- Hand lever that turns two cams to clamp a filter pack, worked from the cabinet's front. It serves the left side, seen from there.
- Datum: its level axis, and the front face of the front bearing plate.
- Two bearing plates, bored 10.4 mm, measure 410 mm over their outer faces.
- Cams: 12 mm wide, bored 10.1 mm, centred 10 and 400 mm behind the datum face, each held by a 3 mm cross pin square to its nose. Shut, the noses stand 4° outboard of upright.
- Shut stop: a deck 84.7 mm above the axis. The lever must then bar the pack, whose front is 13 mm ahead of the datum face.
- Open stop: a wall face 28.3 mm outboard, 80 to 300 mm down.
- Left open, it must block the door latch's pawl: 178 to 202 mm down, 26 mm inboard to 22 mm outboard, 22 to 30 mm ahead.
- Load: 460 N on cams of 12 mm throw; hand force under 70 N.
- 300 a year, in oil mist.

One bent rod can be shaft, handle and both stops. I use 10 mm S355 rod, bent at a 20 mm centreline radius (twice its diameter), drilled and zinc plated.

The shaft starts 5 mm behind the rear bearing plate. The arm stands 21 mm ahead of the front one, so the bend begins 1 mm clear of the plate and the arm passes 3 mm in front of the pack.

The arm is 190 mm long. Even if the full 460 N acted at the full throw, the hand would need only 460 × 12 / 190 = 29 N to lift it. Friction, taken as 0.2 on the cams' noses (up to 20 mm from the axis) and in the bearing plates (5 mm from it), adds at most 460 × 0.2 × 25 / 190 = 12 N. The sum, 41 N, is under 70 N.

Shut, the arm rises 16° inboard across the pack. A 32 mm hook at its end turns up and meets the deck, leaving about 27 mm for fingers. Open, the arm hangs with its heel on the wall face. The hook then points inboard, 188 to 193 mm below the axis, right in the pawl's way.

The two 3 mm pin holes are turned 12° from the arm, away from the hook. That sets the cams 4° past upright when the hook is on the deck.

The model, in build123d:

```python
"""Far clamp lever: the left one, seen from the front.

Z runs forward along the axis from the shaft's rear end, 415 mm behind the datum face; X runs along the arm, Y toward the hook.
"""

from math import cos, radians, sin
from build123d import *

T = 1.2
T2 = 2
T3 = 3
NEAR, FAR = SIDES = (-1, 1)
SEAL_DECK_Z = 716
GASKET_SET = 7.5
RUNNER_H = 54
FILTER_Z = SEAL_DECK_Z - GASKET_SET - T
CAM_R = 8
CAM_W = 12
THROW = 12
OVER_CENTRE = 4
CAM_PIN = 3
ROD_D = 10
ROD_L = 436
ROD_TAIL = 5
ROD_BEND = 20
LEVER_L = 190
LEVER_RISE = 16
CLAMP_L = 410
CLAMP_PLAY = 1
RAIL_L = CLAMP_L - 2 * T3 - 2 * CLAMP_PLAY
CAM_Y = (RAIL_L - CAM_W) / 2
LEAN = radians(LEVER_RISE)  # of the shut lever, above level
LIFT = THROW * cos(radians(OVER_CENTRE))
RAIL_Z = FILTER_Z - RUNNER_H
ROD_Z = RAIL_Z - T2 - CAM_R - LIFT
HOOK_L = (SEAL_DECK_Z - ROD_Z - (LEVER_L + ROD_D / 2) * sin(LEAN)) / cos(LEAN)  # shut, the lever's hook is on the deck
PIN_TURN = OVER_CENTRE - LEVER_RISE
CUT = Mode.SUBTRACT
side = FAR

with BuildPart() as p:
    with BuildLine():
        FilletPolyline((0, 0, 0), (0, 0, ROD_L), (LEVER_L, 0, ROD_L), (LEVER_L, side * HOOK_L, ROD_L), radius=ROD_BEND)
    with BuildSketch():
        Circle(ROD_D / 2)
    sweep()
    with BuildSketch(Plane.YZ.rotated((0, 0, side * PIN_TURN))), Locations((0, ROD_TAIL + CLAMP_L / 2)), GridLocations(0, 2 * CAM_Y, 1, 2):
        Circle(CAM_PIN / 2)
    extrude(amount=ROD_D, both=True, mode=CUT)

result = p.part
```
